Closing the back of a 110 mm square motor, this part carries a bearing, a brake and the wiring; 2,000 a year, dusty and splashed. From z = 0 on the motor body (register 103.94 by 2), M5 bolts pass at (29.5, 48) and its quarter turns, and an earth screw at (29.5, -48). The bearing, 40 outside, lies at z = 2.1 to 14.1; a 1.9 mm wave washer behind pushes it with 70 N, and it must slide but not turn. The 17 mm shaft runs through. At z = 19 sits a 98 mm brake of 8 N m, whose three M4 screws reach 10 in on an 86 circle from 27 degrees. Inside, a ring board seats at z = 2, with three M3 on 64 from 60 degrees; an M4 earth terminal at (13, -39.9) and an M3 connector ear at (1.2, 32.7) seat at z = 8. Two M12 x 1.5 glands enter on +X at y = 8 and -17.

Bosses at several heights round a hub would mean milling most of a block away, so I die-cast it in A380 and machine the seats, faces, holes and threads. Outer walls have 1 degree of draft and cored rooms 2. A ring-shaped room, 100 mm across at its mouth, gives the wires their space and leaves a 3.5 mm floor under the brake. Small cores in the corners keep the walls even.

The bearing seat is bored to size, so the bearing slides as the shaft warms. An O-ring in a groove 42.4 mm across, at z = 8, keeps its outer ring from turning. The seat ends at z = 16, which leaves exactly the wave washer's 1.9 mm.

The bolt heads sink 6 mm, below the rear face. The brake's M4 threads are 11.2 mm deep, in bosses that stand into the room, since the floor alone is too thin. The gland threads lie at z = 9.2, and 16 mm spot faces give their sealing rings a flat seat.

The part in FreeCAD (millimetres):

```python
"""Rear shield."""

import math

import FreeCAD as App
import Part
from FreeCAD import Vector

LEAD = 0.5  # lead-in chamfer
EDGE = 0.3  # broken edge
DRILL_POINT = 140
PITCH = {3: 0.5, 4: 0.7, 5: 0.8, 6: 1, 10: 1.5, 12: 1.5}  # ISO metric; M12 is the glands' fine thread
CLEARANCE = {3: 3.2, 4: 4.5, 5: 5.5, 6: 6.6, 8: 9}
COUNTERBORE = {5: 9.5, 6: 10.5}
REAR_BEARING = (17, 40, 12, 8)  # 6203
OUTSIDE = 1
CREEP_CORD, CREEP_SQUEEZE, CREEP_GROOVE_W = 1.5, 0.2, 2  # an O-ring keeps a sliding bearing from turning
MOTOR_FLANGE_CORNERS = 152
FRAME, RECESS, RECESS_R, LUG_R = 110, 36, 8, 2.5
REGISTER_D = 104
REGISTER_L = 2
TIE_AT = (29.5, 48)
TIE_SCREW = 5
TIE_SINK = 6
REAR_SHIELD_L = 19
ROOM_D, REAR_FLOOR, REAR_HUB_D, REAR_HUB_TOP, REAR_SEAT_END, REAR_HOLE = 100, 15.5, 48, 2.5, 16, 24
CREEP_Z = 8
STOCK, DRAFT, CORE_DRAFT, CAST_R, CORE_R, CORE_PIN = 0.5, 1, 2, 1.5, 0.8, 4.8  # die casting
LUG_CORE_AT = (50.7, 22.5)
LUG_CORE = 4
BOARD_BOSS_D, BOSS_TOP, BRAKE_BOSS_D, BRAKE_BOSS_TOP, BRAKE_THREAD, BRAKE_CORE = 8.5, 2, 8, 3.5, 11.2, 7.5
EARTH_CIRCLE = 84
EARTH_ANGLE = 288
EARTH_BOSS_D = 9
EARTH_BOSS_TOP = 8
EARTH_SCREW = 4
EARTH_THREAD = 6.5
GLAND_THREAD, GLAND_Z, HALL_GLAND_Y, POWER_GLAND_Y = 12, 9.2, 8, -17  # M12 x 1.5 to EN 60423
GLAND_X, GLAND_SEAT_D, GLAND_DEPTH = 54.4, 16, 12  # spot faces for the glands' sealing rings
BOARD_CIRCLE = 64
BOARD_SCREW = 3
BOARD_SCREW_L = 8
BOARD_ANGLE = 60
PHASE_ANGLE = 95
PHASE_EAR = (32.5, -4)
PHASE_THREAD = 7
BRAKE_CIRCLE = 86
BRAKE_ANGLE = 27
BRAKE_SCREW = 4


def polar(radius, angle):
    return radius * math.cos(math.radians(angle)), radius * math.sin(math.radians(angle))


def turn(point, angle):
    c, s = polar(1, angle)
    return point[0] * c - point[1] * s, point[0] * s + point[1] * c


def circle_of(diameter, count, first=0):
    return [polar(diameter / 2, first + 360 * k / count) for k in range(count)]


TIE_HOLES = [turn(TIE_AT, 90 * k) for k in range(4)]
SPARE_HOLES = [(-x, y) for x, y in TIE_HOLES]
EARTH_TIE_HOLE = SPARE_HOLES[2]
LUG_CORES = [turn(p, 90 * k) for p in (LUG_CORE_AT, LUG_CORE_AT[::-1]) for k in range(4)]
BOARD_HOLES = circle_of(BOARD_CIRCLE, 3, BOARD_ANGLE)
BRAKE_HOLES = circle_of(BRAKE_CIRCLE, 3, BRAKE_ANGLE)
EARTH_HOLES = circle_of(EARTH_CIRCLE, 1, EARTH_ANGLE)
PHASE_BOSS = turn(PHASE_EAR, PHASE_ANGLE)


def on(points, shape, z=0):
    """A copy of the shape on each point."""
    return [shape.translated(Vector(x, y, z)) for x, y in points]


def chamfered(points):
    """The corners of a closed (diameter, z) outline, each chamfered one as two."""
    corners = []
    for before, (d, z, *size), after in zip(points[-1:] + points, points, points[1:] + points[:1]):
        for other in (before, after) if size else ():
            share = size[0] / math.hypot((other[0] - d) / 2, other[1] - z)
            corners.append((d + (other[0] - d) * share, z + (other[1] - z) * share))
        corners += [] if size else [(d, z)]
    return corners


def rounded_shape(corners):
    """A closed wire of (x, y) or (x, y, radius)."""
    points = [Vector(c[0], c[1], 0) for c in corners]
    edges, starts, ends = [], [], []
    for k, corner in enumerate(corners):
        p = points[k]
        radius = corner[2] if len(corner) > 2 else 0
        if not radius:
            starts.append(p)
            ends.append(p)
            edges.append(None)
            continue
        back = (points[k - 1] - p).normalize()
        ahead = (points[(k + 1) % len(points)] - p).normalize()
        half = back.getAngle(ahead) / 2
        reach = radius / math.tan(half)
        middle = p + (back + ahead).normalize() * (radius / math.sin(half) - radius)
        starts.append(p + back * reach)
        ends.append(p + ahead * reach)
        edges.append(Part.Arc(starts[k], middle, ends[k]).toShape())
    outline = []
    for k, arc in enumerate(edges):
        if arc:
            outline.append(arc)
        outline.append(Part.LineSegment(ends[k], starts[(k + 1) % len(points)]).toShape())
    return Part.Wire(outline)


def revolved(outline):
    """A solid turned about Z from an (radius, z) outline."""
    half = Part.Face(outline).rotated(Vector(0, 0, 0), Vector(1, 0, 0), 90)
    return half.revolve(Vector(0, 0, 0), Vector(0, 0, 1), 360)


def section(outside, inside):
    """Half section of a turned piece, to revolve about Z."""
    return rounded_shape([(d / 2, z) for d, z in chamfered(outside + inside[::-1])])


def ring_section(outside, inside, start, end):
    return section([(outside, start), (outside, end)], [(inside, start), (inside, end)])


def creep_groove(bearing, z):
    """Groove diameter, from and to, for the O-ring round a sliding bearing."""
    return bearing[OUTSIDE] + 2 * CREEP_CORD * (1 - CREEP_SQUEEZE), z - CREEP_GROOVE_W / 2, z + CREEP_GROOVE_W / 2


def drill_depth(size, thread):
    return thread + 3 * PITCH[size]


def blind_hole(d, depth, thread, way=-1):
    """A drilled hole from z = 0 along way; its mouth is tapped, with thread = (size, length)."""
    point = d / 2 / math.tan(math.radians(DRILL_POINT / 2))
    steps = [(thread[0], 0), (thread[0], thread[1]), (d, thread[1]), (d, depth)]
    return revolved(section([(w, way * z) for w, z in steps], [(0, 0), (0, way * (depth + point))]))


def tapped_hole(size, length, way=-1):
    return blind_hole(size - PITCH[size], drill_depth(size, length), (size, length), way)


def frame_corners(inset=0):
    """The motor's outline, a square with recessed corners, drawn in by inset."""
    half, recess = FRAME / 2 - inset, RECESS - inset
    quarter = [(half, recess, LUG_R - inset), (recess, recess, RECESS_R + inset), (recess, half, LUG_R - inset)]
    return [(*turn(c, 90 * k), c[2]) for k in range(4) for c in quarter]


def core_room(outside, hub, mouth, floor):
    """The drafted ring that a die's core leaves between wall and hub."""
    lean = abs(floor - mouth) * math.tan(math.radians(CORE_DRAFT))
    return revolved(rounded_shape([(outside / 2, mouth), (outside / 2 - lean, floor, CAST_R), (hub / 2 + lean, floor, CAST_R), (hub / 2, mouth)]))


def drafted_pin(d, start, end, tip=0, root=0):
    """A boss or cored hole, d across at start, that narrows toward end, with radii at its tip and at its root."""
    narrow = d / 2 - abs(end - start) * math.tan(math.radians(CORE_DRAFT))
    sunk = start - math.copysign(EDGE, end - start)
    foot = [(0, sunk), (d / 2 + root + EDGE, sunk), (d / 2 + root + EDGE, start)] if root else [(0, start)]
    return revolved(rounded_shape(foot + [(d / 2, start, root), (narrow, end, tip), (0, end)]))


def rear_shield_casting():
    back, seat = REAR_SHIELD_L + STOCK, REAR_BEARING[OUTSIDE] - 2 * STOCK
    inset = (back + STOCK) * math.tan(math.radians(DRAFT))
    bottom = rounded_shape(frame_corners()).translated(Vector(0, 0, -STOCK))
    top = rounded_shape(frame_corners(inset)).translated(Vector(0, 0, back))
    casting = Part.makeLoft([bottom, top], True, True)
    for core in (
        core_room(ROOM_D, REAR_HUB_D, -STOCK, REAR_FLOOR),
        drafted_pin(REAR_HUB_D + 2, -STOCK, REAR_HUB_TOP),
        drafted_pin(seat, REAR_HUB_TOP, REAR_SEAT_END - STOCK, CORE_R),
        drafted_pin(REAR_HOLE - 2 * STOCK, REAR_SEAT_END - STOCK, back),
    ):
        casting = casting.cut(core)

    bosses = on(BOARD_HOLES, drafted_pin(BOARD_BOSS_D, REAR_FLOOR, BOSS_TOP - STOCK, root=CORE_R))
    bosses += on(EARTH_HOLES, drafted_pin(EARTH_BOSS_D, REAR_FLOOR, EARTH_BOSS_TOP, root=CORE_R))
    bosses += on([PHASE_BOSS], drafted_pin(BRAKE_BOSS_D, REAR_FLOOR, EARTH_BOSS_TOP, root=CORE_R))
    bosses += on(BRAKE_HOLES, drafted_pin(BRAKE_BOSS_D, REAR_FLOOR, BRAKE_BOSS_TOP, CORE_R, CORE_R))
    casting = casting.fuse(bosses).removeSplitter()

    pins = on(BRAKE_HOLES, drafted_pin(BRAKE_SCREW - PITCH[BRAKE_SCREW] - EDGE, back, REAR_SHIELD_L - BRAKE_CORE, CORE_R))
    pins += on(TIE_HOLES + SPARE_HOLES, drafted_pin(CORE_PIN, -STOCK, REAR_SHIELD_L - TIE_SINK - 1, CORE_R))
    lug_cores = [p for p in LUG_CORES if math.dist(p, (GLAND_X, POWER_GLAND_Y)) > GLAND_THREAD]  # none beside the gland's thread
    pins += on(lug_cores, drafted_pin(LUG_CORE, -STOCK, REAR_SHIELD_L - TIE_SINK - 1, CORE_R))
    pins += on([*TIE_HOLES, EARTH_TIE_HOLE], drafted_pin(COUNTERBORE[TIE_SCREW] - STOCK, back, REAR_SHIELD_L - TIE_SINK + STOCK, CORE_R))
    return casting.cut(pins)


REAR_SHIELD_REGISTER = [(REGISTER_D, REGISTER_L + LEAD), (REGISTER_D, 0, LEAD)]
CREEP_GROOVE = creep_groove(REAR_BEARING, CREEP_Z)
REAR_SHIELD_INSIDE = [(REAR_BEARING[OUTSIDE], REAR_HUB_TOP, LEAD), (REAR_BEARING[OUTSIDE], REAR_SEAT_END), (REAR_HOLE, REAR_SEAT_END), (REAR_HOLE, REAR_SHIELD_L)]

free, past = BRAKE_CIRCLE, MOTOR_FLANGE_CORNERS
faces = [(REAR_HUB_D + 2, REAR_HUB_TOP), (REAR_HUB_D + 2, BOSS_TOP), (free, BOSS_TOP), (free, REAR_SHIELD_REGISTER[0][1])] + REAR_SHIELD_REGISTER + [(past, 0), (past, REAR_SHIELD_L)]
shield = rear_shield_casting().common(revolved(section(faces, REAR_SHIELD_INSIDE)))
shield = shield.cut(revolved(ring_section(CREEP_GROOVE[0], REAR_HOLE, *CREEP_GROOVE[1:])))

tie_holes = [*TIE_HOLES, EARTH_TIE_HOLE]
shield = shield.cut(on(tie_holes, Part.makeCylinder(CLEARANCE[TIE_SCREW] / 2, REAR_SHIELD_L + 2), -1))
shield = shield.cut(on(tie_holes, Part.makeCylinder(COUNTERBORE[TIE_SCREW] / 2, TIE_SINK + 1), REAR_SHIELD_L - TIE_SINK))

threads = on(BRAKE_HOLES, tapped_hole(BRAKE_SCREW, BRAKE_THREAD), REAR_SHIELD_L)
threads += on(BOARD_HOLES, tapped_hole(BOARD_SCREW, BOARD_SCREW_L, 1), BOSS_TOP)
threads += on(EARTH_HOLES, tapped_hole(EARTH_SCREW, EARTH_THREAD, 1), EARTH_BOSS_TOP)
threads += on([PHASE_BOSS], tapped_hole(BOARD_SCREW, PHASE_THREAD, 1), EARTH_BOSS_TOP)
shield = shield.cut(threads)

for d, deep in ((GLAND_SEAT_D, FRAME / 2 - GLAND_X), (GLAND_THREAD, GLAND_DEPTH)):
    for y in (HALL_GLAND_Y, POWER_GLAND_Y):
        shield = shield.cut(Part.makeCylinder(d / 2, deep, Vector(FRAME / 2, y, GLAND_Z), Vector(-1, 0, 0)))

result = shield.removeSplitter()
Part.show(result)
```
